A bench jig with a clear plastic base 10 mm thick stands on four legs, and this one goes under a front corner. The base's underside must be 105 mm above the bench. Below the leg comes a suction foot 15 mm high, with a 20 mm top face and an M5 stud 12 mm long. From above, an M5 x 25 screw with a 1 mm washer comes through the base. When an operator slams the handle, the foot pulls down on the leg with 135 N while the bench pushes 50 N sideways. On some benches the foot is taken out and an M5 screw comes up through the bench instead. Ten are needed a year, for dry indoor use.

The stack fixes the length: 105 - 15 = 90 mm. I turn it from 20 mm white acetal rod, matching the foot's top face. Acetal takes a thread well and needs no finish.

The top end is worst loaded. The sideways push gives 50 x 105 = 5250 N mm there, about 7 MPa in the rod. Prying over 9.5 mm adds 550 N to the 135 N pull. The screw has 25 - 1 - 10 = 14 mm of thread, so 690 N over a 5 mm cylinder 14 mm long is about 3 MPa, which acetal carries for a moment.

Both ends are tapped M5, 18 mm deep in holes drilled 21 mm. That takes the screw above, and the stud or a longer bench screw below. The ends are alike, so the leg cannot be fitted upside down. Both rims have a 0.5 mm chamfer.

With the foot taken out, the leg alone would hold the base only 90 mm above the bench, 15 mm too low. A longer leg would stand too high on its foot, so a loose spacer takes the foot's place. It is a piece of its own, and I ask the designer of the bench fixings for one with each front leg: 15 mm long, from the same rod, with a 5.5 mm hole right through. It goes between bench and leg, which brings the base back to 15 + 90 = 105 mm, and the bench screw must be 15 mm longer to suit. The leg's flat lower end and its thread take both as they are. The rear legs stand on 5 mm feet. Where those come out too, they need spacers 5 mm long, or the base would slope.

The model, in build123d:

```python
"""Front leg. z = 0 is its lower end, 15 mm above the bench on its foot, or on the loose spacer that takes the foot's place."""

from build123d import *

PITCH = {3: 0.5, 4: 0.7, 5: 0.8, 6: 1, 8: 1.25}
LEAD_IN = 0.5
LEG_D, LEG_L = 20, 100
LEG_THREAD, LEG_DRILLED = 18, 21  # M5 in both ends: the lower one takes a rubber foot, or a screw through the bench
PAD_H = 5
SUCTION_H = 15
BLIND_THREAD, BLIND_DRILLED = 13, 16  # defaults for an M4 hole; this leg has none
BASE_Z = PAD_H + LEG_L
FRONT_LEG_L = BASE_Z - SUCTION_H
ON = (Align.CENTER, Align.CENTER, Align.MIN)


def blind_hole(d=4, depth=BLIND_THREAD, drilled=BLIND_DRILLED):
    """What a drill with a 118 degree point, and then a tap of diameter d, take out below z = 0."""
    core = round(d - PITCH[d], 1)
    with BuildPart() as hole:
        with BuildSketch(Plane.XZ):
            Polygon((0, 0), (0, -drilled - 0.3 * core), (core / 2, -drilled), (core / 2, -depth), (d / 2, -depth), (d / 2, 0), align=None)
        revolve(axis=Axis.Z)
    return hole.part


length = FRONT_LEG_L

with BuildPart() as leg:
    Cylinder(LEG_D / 2, length, align=ON)
    chamfer(leg.edges().filter_by(GeomType.CIRCLE), LEAD_IN)
    for end in (Pos(0, 0, length), Rot(180, 0, 0)):
        add(end * blind_hole(5, LEG_THREAD, LEG_DRILLED), mode=Mode.SUBTRACT)

result = leg.part
```
